A robot's forearm is a tube with an open mouth, through which a hose conduit slides in and out by 245 mm, and this piece closes the mouth round the conduit's guide. Take the tube's axis as datum, with y across and z up: the tube is free to 70 mm from the axis, below a shelf at z = 26 mm. Two bosses with M4 threads stand at y = ±41, z = −30 mm. A cast rim lies 3 mm behind their faces, with an opening of 116 mm diameter cut off at z = 20 mm; a foam strip 6 mm wide and 4 mm thick seals that gap. The guide is centred at z = −10 mm and has a 52 mm spigot, a 70 mm flange and three M3 screws on a 62 mm circle, the first at 30°. Coolant mist and chips reach the outside. 1,500 a year.

The neighbours all meet this piece in one plane, so it can stay flat: 1.9 mm DC01 sheet, laser-cut and painted, with no bends and no tool.

The outline is a 136 mm circle cut off at z = 25 mm. That leaves 2 mm to the tube and 1 mm to the shelf, and covers the rim's opening by 10 mm all round below, enough for the 6 mm foam. Along the straight top it covers 5 mm, so there the foam seals on 5 of its 6 mm. Screwed down on the bosses, the plate squeezes the foam from 4 to 3 mm. The two upper corners are rounded to 4 mm.

The hole for the guide is 52.4 mm, 0.2 mm clear on each side, and three 3.4 mm holes take its screws. The M4 holes are 4.5 mm; their screw heads stay more than 6 mm from the guide's flange, so the guide can be fitted first and the two go in together.

CAD program (FreeCAD, mm):

```python
"""Mouth guard. Its x and y are the tube's y and z; its back, z = 0, lies on the bosses."""

import math
import FreeCAD as App
import Part
from FreeCAD import Vector

CLEAR = {3: 3.4, 4: 4.5, 5: 5.5, 6: 6.6, 8: 9, 10: 11, 12: 13.5, 16: 18}  # ISO 273, medium, but for M16, which has 17.5 there


def polar(radius, angle):
    return radius * math.cos(math.radians(angle)), radius * math.sin(math.radians(angle))


def circle(diameter, count, first=0):
    """Points of a bolt circle."""
    return tuple(polar(diameter / 2, first + 360 * k / count) for k in range(count))


GUARD_T = 1.9
GUARD_D = 136
GUARD_SCREWS = ((41, -30), (-41, -30))
SHELF_Z = 26
CONDUIT_Z = -10
GUIDE_SPIGOT = (52, 18)
GUIDE_SCREWS = circle(62, 3, 30)


def mouth_outline(d, top, radius=4):
    """A circle on the tube's axis that is cut off at the height top."""
    y = top - radius
    x = math.sqrt((d / 2 - radius) ** 2 - y ** 2)  # centre of the corner's arc
    angle = math.degrees(math.atan2(y, x))
    dx, dy = polar(radius, (90 + angle) / 2)
    ex, ey = polar(d / 2, angle)
    edges = [
        Part.LineSegment(Vector(-x, top, 0), Vector(x, top, 0)),
        Part.Arc(Vector(x, top, 0), Vector(x + dx, y + dy, 0), Vector(ex, ey, 0)),
        Part.Arc(Vector(ex, ey, 0), Vector(0, -d / 2, 0), Vector(-ex, ey, 0)),
        Part.Arc(Vector(-ex, ey, 0), Vector(-x - dx, y + dy, 0), Vector(-x, top, 0)),
    ]
    return Part.Face(Part.Wire([e.toShape() for e in edges]))


def guard_plate():
    plate = mouth_outline(GUARD_D, SHELF_Z - 1).extrude(Vector(0, 0, GUARD_T))
    holes = [(0, CONDUIT_Z, GUIDE_SPIGOT[0] / 2 + 0.2)]
    holes += [(x, CONDUIT_Z + y, CLEAR[3] / 2) for x, y in GUIDE_SCREWS]
    holes += [(x, y, CLEAR[4] / 2) for x, y in GUARD_SCREWS]
    for x, y, r in holes:
        plate = plate.cut(Part.makeCylinder(r, GUARD_T + 2, Vector(x, y, -1)))
    return plate


result = guard_plate()
Part.show(result)
```
